We need the pin that stops a robot joint's motor shaft when power fails. A spring lifts it 3 mm into the path of a four-armed steel star; a 4 N solenoid pushes it down again.

Heights are from the floor of an 11 mm counterbore in the cast aluminium housing, on the pin's axis. Below that floor is a 5 mm hole, 23 mm deep, which alone guides the pin. The spring, 4.5 mm across, lies at its bottom and needs 7 mm when the pin is down.

The star turns between heights 4 and 6, and its arm tips pass 2.7 mm from the axis. The solenoid's flat nose, 5 mm across, is at 17 and stops the pin when it is up. Its 2.5 mm rod comes through a 2.7 mm hole in the nose and reaches down to 14.

The star hits sideways with up to 225 N. It is dry inside, without maintenance. 24,000 a year.

The pin has to catch the star when up, clear it when down, and slide on a weak spring. So it has three diameters on one axis, turned from 42CrMo4, then hardened and tempered against the star's blows.

The collar is 9 mm across and 3 mm high. Up, it fills heights 3 to 6 and overlaps the arm tips by 1.8 mm. Down, it rests on the counterbore's floor, 1 mm below the star. The 4 mm neck above passes the tips with 0.7 mm to spare, and is wide enough to stop against the nose round the rod's hole. It ends at 14, where the rod meets it.

The stem is ground to 4.9 mm, which leaves 0.1 mm of play. At 15.5 mm long it leaves the spring 7.5 mm, and 12.5 mm of it is still guided when the pin is up. There, 225 N acting 5 mm above the hole bends it with 1125 Nmm, or 97 MPa.

CAD program (build123d, mm):

```python
"""Brake pin. The housing alone guides it and takes the star's push; the solenoid's plunger only bears on its end."""

from build123d import *

LOWER_POST = 15
BRAKE_STROKE = 3
BRAKE_HOLE_D = 5
BRAKE_STEM_L = 15.5
BRAKE_SEAT_DEPTH = 2


def outline(*corners):
    """A face through (x, y); a third number chamfers that corner, or rounds it if negative."""
    points = []
    for before, here, after in zip(corners[-1:] + corners[:-1], corners, corners[1:] + corners[:1]):
        p = Vector(here[:2])
        points += [p + (Vector(q[:2]) - p).normalized() * here[2] for q in (before, after)] if here[2:] and here[2] > 0 else [p]
    if sum(a.cross(b).Z for a, b in zip(points, points[1:] + points[:1])) < 0:
        points.reverse()
    face = Face(Wire.make_polygon(points))
    for c in corners:
        if c[2:] and c[2] < 0:
            face = face.fillet_2d(-c[2], [face.vertices().sort_by_distance((*c[:2], 0))[0]])
    return face


def section(*corners):
    """Half the section of a round piece, through (radius, z)."""
    return Plane.XZ * outline(*corners)


BRAKE_BOARD_Z = BRAKE_SEAT_DEPTH + LOWER_POST  # the brake's z runs from the seat of the pin's collar
BRAKE_PIN_TOP = BRAKE_BOARD_Z - BRAKE_STROKE
BRAKE_STEM_D, BRAKE_NECK_R, BRAKE_COLLAR_R, BRAKE_COLLAR_T = BRAKE_HOLE_D - 0.1, 2, 4.5, 3


def brake_pin_section(stock=0):
    stem = BRAKE_STEM_D / 2 + stock
    return section((0, -BRAKE_STEM_L), (stem, -BRAKE_STEM_L, 0.3 + stock), (stem, 0), (BRAKE_COLLAR_R, 0), (BRAKE_COLLAR_R, BRAKE_COLLAR_T),
                   (BRAKE_NECK_R, BRAKE_COLLAR_T), (BRAKE_NECK_R, BRAKE_PIN_TOP), (0, BRAKE_PIN_TOP))


half_section = brake_pin_section()

with BuildPart() as part:
    revolve(half_section, Axis.Z)

result = part.part
```
